- Keeps solder tails off a steel floor, under three circuit boards side by side.
- Datum: x from the centre, y from the panel's front; mm.
- Tails: y 16 to 38, x out to ±202, ending 0.7 above the steel. Boards lie 1.5 above it.
- Nuts, 6.3 across, stand on the floor at y 46, at ±15.88 and ±47.64 from each board centre (x 0, ±142), and at (±71, 24).
- Pressed dimples, 5.4 across at the foot, at y 32: nine per board, pitch 15.88, centred on the board; the outermost at x ±205.52.
- A bead in the floor begins at y 60.5.
- 750 V between tails and steel; dry indoor air; flame-retardant.
- Needed: 40,000 a year.

With 0.7 mm between tail and steel, the insulation has to be thin and must not shift. A self-adhesive PC V0 film of 0.25 mm leaves 0.45 mm under the tails.

One sheet of 411 x 49.5 covers all three boards, so there is one piece to place per floor. It runs from y 4.5 to 54, past the tails at both ends and short of the bead.

Holes of 9 mm give the nuts 1.35 all round. The dimple holes are 6 mm, only 0.3 clear of the dimple's foot, because tails stand near them and bare steel should be small there. So the dimples, not the nuts, set how truly the sheet must be laid by hand: within 0.3, with the holes dropped over the dimples before the film is pressed down. The sheet ends on the centres of the outermost dimples, so those holes become open notches.

The outline has only round holes and 2 mm corners, which suits a steel-rule die.

The part in CadQuery (millimetres):

```python
"""Insulating sheet."""

import cadquery as cq

PORTS, PORT_PITCH = 8, 15.88
GANG_PITCH = 142
WALL_XS = [(i - PORTS / 2) * PORT_PITCH for i in range(PORTS + 1)]
GANG_XS = [-GANG_PITCH, 0, GANG_PITCH]
THUMB_X, THUMB_Y = 213, 86
MID_POST_YS = (24, 95)
FILM_T, FILM_FRONT, FILM_REAR, FILM_HOLE, FILM_DIMPLE_HOLE, FILM_R = 0.25, 4.5, 54, 9, 6, 2
SCREW_Y = 46
BLOCK_Y = 32
SCREW_AT = [(x, SCREW_Y) for x in WALL_XS[1::2]]
CLINCH_AT = [(gang + x, y) for gang in GANG_XS for x, y in SCREW_AT]
DIMPLE_AT = [(gang + x, BLOCK_Y) for gang in GANG_XS for x in WALL_XS]
THUMB_AT = [(-THUMB_X, THUMB_Y), (THUMB_X, THUMB_Y)]
POST_AT = THUMB_AT + [(side * GANG_PITCH / 2, y) for y in MID_POST_YS for side in (-1, 1)]
FILM_X, FILM_HOLES_AT = DIMPLE_AT[-1][0], CLINCH_AT + [(x, y) for x, y in POST_AT if y < FILM_REAR]

film = (
    cq.Workplane("XY", origin=(0, FILM_FRONT, 0))
    .box(2 * FILM_X, FILM_REAR - FILM_FRONT, FILM_T, centered=(True, False, False))
    .edges("|Z")
    .fillet(FILM_R)
    .faces(">Z")
    .workplane(origin=(0, 0, 0))
    .pushPoints(FILM_HOLES_AT)
    .hole(FILM_HOLE)
    .pushPoints(DIMPLE_AT)
    .hole(FILM_DIMPLE_HOLE)
)

result = film
```
